In a spinning-disc spray head, liquid has to pass down the middle of a motor whose hollow spindle has a 6 mm bore and turns at up to 8,000 rpm, and this part carries it without touching the spindle. Measured upward from its outlet, which lies 3 mm above the disc's floor, a fixed seat with a 5.1 mm bore holds it from 56 to 66 mm, and a push-on valve with a 4.92 mm socket grips it from 68 to 76 mm. It passes 4 L/min of pesticide or liquid fertiliser, and 1,600 are needed a year.

Held only at its upper end, the pipe runs free for 56 mm, nearly all of it inside a spinning shaft, so it must be straight, stiff and proof against fertiliser. Drawn 316 stainless tube is all of these, and needs only sawing to 76 mm and passivating.

The outside is 5 mm. That slips into the 5.1 mm seat with room for adhesive, leaves 0.5 mm all round to the spindle, and gives the valve's socket 0.08 mm of interference. The gap to the spindle is there only if the pipe is glued in straight. Loose in its 10 mm seat it can lean by 0.1 mm in 10, which puts the outlet 0.05 + 56 × 0.1 ÷ 10 = 0.61 mm off centre and against the spindle. A jig must therefore hold the outlet within 0.2 mm of the spindle's axis until the adhesive has set.

The wall is 0.5 mm, to keep the bore as large as possible. Through 4 mm, 4 L/min flows at 67 cm³/s ÷ 0.126 cm² = 5.3 m/s, and the velocity head is about 0.14 bar. A 1 mm wall would leave a 3 mm bore and raise that to about 0.45 bar. The ends are cut square and plain.

The model, in FreeCAD:

```python
"""Feed pipe."""

import FreeCAD as App
import Part
from FreeCAD import Vector

DISC_Z = -286
PIPE_D = 5
PIPE_WALL = 0.5
PIPE_TOP = -210
PIPE_L = PIPE_TOP - DISC_Z
bore = PIPE_D - 2 * PIPE_WALL

tube = Part.makeCylinder(PIPE_D / 2, PIPE_L)
tube = tube.cut(Part.makeCylinder(bore / 2, PIPE_L))

result = tube
Part.show(result)
```
